This base holds a lift's ball screw, brake and motor above its case's floor, 150 a year, in air up to 80 °C. From the screw's axis and the floor, x toward the motor, it takes a 55 mm flanged bearing at z 52 (M6 on 42 mm at 90°, 210°, 330°), pulled up by 1.45 kN; a 71 mm brake under z 40 (M3 on 65 mm at 30°, 150°, 270°), leads toward y; a 60 mm servo on x 69, z 33, ±1 mm for a belt (59 mm over the screw's pulley) below z 23; floor screws M5 at x -32, 40, y ±37, dowels at (-20, -37), (26, 37); a stop pillar, M6 at (-39.2, -9.3, 56); and a thermostat, M3 at x 0, 24, z 45 on the side. A post stands at y -43.5; the case's inner radius is 140.5 mm about (13.9, 78.8).

Bearing, brake and belt all sit on one axis, one under the other, so I make the base a bridge milled from one 6061 block.

Between the bearing's seat and the brake's, 12 mm of metal remains. The bearing's M6 threads run through all of it, and each screw holds 1450 / 3 = 480 N. A recess 4 mm deep centres the bearing, and the brake hangs in a 72 mm bore below.

A tunnel 64 mm wide passes the pulley and its belt with 2.5 mm on each side. It leaves two legs, 10 mm thick where the floor screws and dowels enter their middle. A 24 mm doorway through the legs lets the brake's leads out.

The motor stands on a lower deck, 7 mm thick, with slots for tensioning the belt. This deck narrows from 84 to 62 mm: at full width its corner would lie 149 mm from the case's axis, outside the wall.

The part in FreeCAD (millimetres):

```python
"""Lift base. A bridge over the belt: the screw's fixed bearing on the high step, the brake under it, the motor on the low deck."""

import math
import FreeCAD as App
import Part
from FreeCAD import Vector

UP = Vector(0, 0, 1)
DOWN = Vector(0, 0, -1)
BACK = Vector(0, 1, 0)
SIDES = (-1, 1)


def polar(radius, angle):
    return radius * math.cos(math.radians(angle)), radius * math.sin(math.radians(angle))


def bolt_circle(diameter, count, start=0):
    return [polar(diameter / 2, start + 360 * k / count) for k in range(count)]


PITCH = {3: 0.5, 4: 0.7, 5: 0.8, 6: 1, 8: 1.25, 10: 1.5}
CLEAR = {3: 3.4, 4: 4.5, 5: 5.5, 6: 6.6, 8: 9}
CHAMFER = 0.5
DOWEL_D = 4
DOWEL_SEAT = 10
DRUM_L = 540
CASE_T = 15
Z_FLOOR = CASE_T - DRUM_L
SCREW_Y = 80
SCREW_JOURNAL = 38
Z_SCREW = -448
FIXED_BEARING, FIXED_HOLES, FIXED_RECESS, LOCK_NUT_ROOM = (12, 55, 25), bolt_circle(42, 3, 90), 4, 30
DRIVE_TURN, Z_LIFT_MOTOR, Z_FIXED_SEAT, DECK_T = 190, -492, Z_SCREW - FIXED_BEARING[2], 7
Z_LIFT_BASE, LIFT_BASE_SCREWS = Z_FIXED_SEAT + FIXED_RECESS, [(x, j * 37) for x in (-32, 40) for j in SIDES]
LIFT_BASE_DOWELS, TUNNEL_W, DOORWAY_W, DECK_FROM, FEET_TO = [(-20, -37), (26, 37)], 64, 24, 37.5, 50
LIFT_BASE_W, LIFT_BASE_FROM, LIFT_BASE_CORNER, TAPER_FROM, DECK_TO, DECK_W = 84, -50, 6, 52, 101, 62
BRAKE_ROOM = 72
BRAKE_HOLES = bolt_circle(65, 3, 60)
BRAKE_TAP = 9
BRAKE_HUB_SET = 1
Z_BRAKE = Z_SCREW - SCREW_JOURNAL + BRAKE_HUB_SET
THERMOSTAT_AT = (12, LIFT_BASE_W / 2, -480)
THERMOSTAT_HOLES = bolt_circle(24, 2)
THERMOSTAT_TAP = 7
BUFFER_AT = (37, 96)
PILLAR_TAP = 14
PILLAR_STUD = (6, 12)
LIFT_SPAN = 69
TENSION = 2
FRAME_60 = (60, 70, 5.5, 50, 3, 7.5, 14, 30, 5, 5)
LARGE_MOTOR_HOLES = bolt_circle(FRAME_60[1], 4, 45)


def spots(points, z):
    return [Vector(x, y, z) for x, y in points]


def drill(places, d, depth, way=UP):
    """Holes into a face that looks that way."""
    return [Part.makeCylinder(d / 2, depth, place, -way) for place in places]


def core(d):
    return round(d - PITCH[d] + 0.01, 1)


def tap(places, d, depth, way=UP):
    """Blind tapped holes, with the core hole three pitches deeper."""
    return drill(places, d, depth, way) + drill(places, core(d), depth + 3 * PITCH[d], way)


def ream(places, way=UP, depth=DOWEL_SEAT, d=DOWEL_D):
    """Dowel holes, drilled a little deeper than they are reamed; the pin stops on the step."""
    return drill(places, d, depth, way) + drill(places, d - 0.2, depth + 1.5, way)


# the base's place from the case's axis; x runs from the ball screw to its motor
LIFT_DRIVE = App.Placement(Vector(0, SCREW_Y, 0), App.Rotation(Vector(0, 0, 1), DRIVE_TURN))


def slot(x, y, z, width, height):
    """A slot along x, as long as the belt's tension needs."""
    h, r = TENSION / 2, width / 2
    a, b = Vector(x - h, y - r, z), Vector(x + h, y - r, z)
    c, d = Vector(x + h, y + r, z), Vector(x - h, y + r, z)
    wire = Part.Wire([
        Part.LineSegment(a, b).toShape(),
        Part.Arc(b, Vector(x + h + r, y, z), c).toShape(),
        Part.LineSegment(c, d).toShape(),
        Part.Arc(d, Vector(x - h - r, y, z), a).toShape(),
    ])
    return Part.Face(wire).extrude(Vector(0, 0, height))


def motor_slots(x, z, height, width=CLEAR[5]):
    """Spigot and screws of a belt motor slide along x to tension the belt."""
    spigot = slot(x, 0, z, FRAME_60[3] + 0.2, height)
    return [spigot] + [slot(x + u, v, z, width, height) for u, v in LARGE_MOTOR_HOLES]


top, deck, half, r = Z_LIFT_BASE - Z_FLOOR, Z_LIFT_MOTOR - Z_FLOOR, LIFT_BASE_W / 2, LIFT_BASE_CORNER
under, brake = deck - DECK_T, Z_BRAKE - Z_FLOOR

side = [(LIFT_BASE_FROM, -half), (TAPER_FROM, -half), (DECK_TO, -DECK_W / 2)]
corners = spots(side + [(x, -y) for x, y in side[::-1]], 0)
base = Part.Face(Part.makePolygon(corners + corners[:1])).extrude(Vector(0, 0, top))
base = base.makeFillet(r, [e for e in base.Edges if abs(e.Vertexes[0].Z - e.Vertexes[-1].Z) > top / 2])

cuts = [
    Part.makeBox(DECK_TO, LIFT_BASE_W, top, Vector(DECK_FROM, -half, deck)),
    Part.makeBox(2 * DECK_TO, TUNNEL_W, under, Vector(-DECK_TO, -TUNNEL_W / 2, 0)),
    Part.makeBox(DOORWAY_W, LIFT_BASE_W, under, Vector(-DOORWAY_W / 2, -half, 0)),  # for the brake's leads
    Part.makeBox(DECK_TO, LIFT_BASE_W, under, Vector(FEET_TO, -half, 0)),
]
cuts += drill([Vector(0, 0, top)], FIXED_BEARING[1], FIXED_RECESS)
cuts.append(Part.makeCone(FIXED_BEARING[1] / 2, FIXED_BEARING[1] / 2 + CHAMFER, CHAMFER, Vector(0, 0, top - CHAMFER)))
cuts += drill([Vector(0, 0, top)], LOCK_NUT_ROOM, top)
cuts += drill([Vector(0, 0, 0)], BRAKE_ROOM, brake, DOWN)
cuts += ream(spots(LIFT_BASE_DOWELS, 0), DOWN)
cuts += motor_slots(LIFT_SPAN, under, DECK_T, CLEAR[6])
cuts += drill(spots(FIXED_HOLES, top - FIXED_RECESS), 6, Z_FIXED_SEAT - Z_BRAKE)

brake_holes = [(y, x) for x, y in BRAKE_HOLES]  # in the lift base, with the brake's x toward the leads
cuts += drill(spots(brake_holes, brake), 3, BRAKE_TAP, DOWN)
cuts += drill(spots(brake_holes, brake + BRAKE_TAP), CLEAR[3], top, DOWN)  # for the tap, from above

cuts += tap([LIFT_DRIVE.inverse().multVec(Vector(*BUFFER_AT, top))], PILLAR_STUD[0], PILLAR_TAP)
cuts += tap(spots(LIFT_BASE_SCREWS, 0), 5, 13, DOWN)

thermostat = Vector(*THERMOSTAT_AT) - Vector(0, 0, Z_FLOOR)  # in the lift base
cuts += tap([thermostat + Vector(x, 0, -y) for x, y in THERMOSTAT_HOLES], 3, THERMOSTAT_TAP, BACK)

for tool in cuts:
    base = base.cut(tool)

result = base.removeSplitter()
Part.show(result)
```
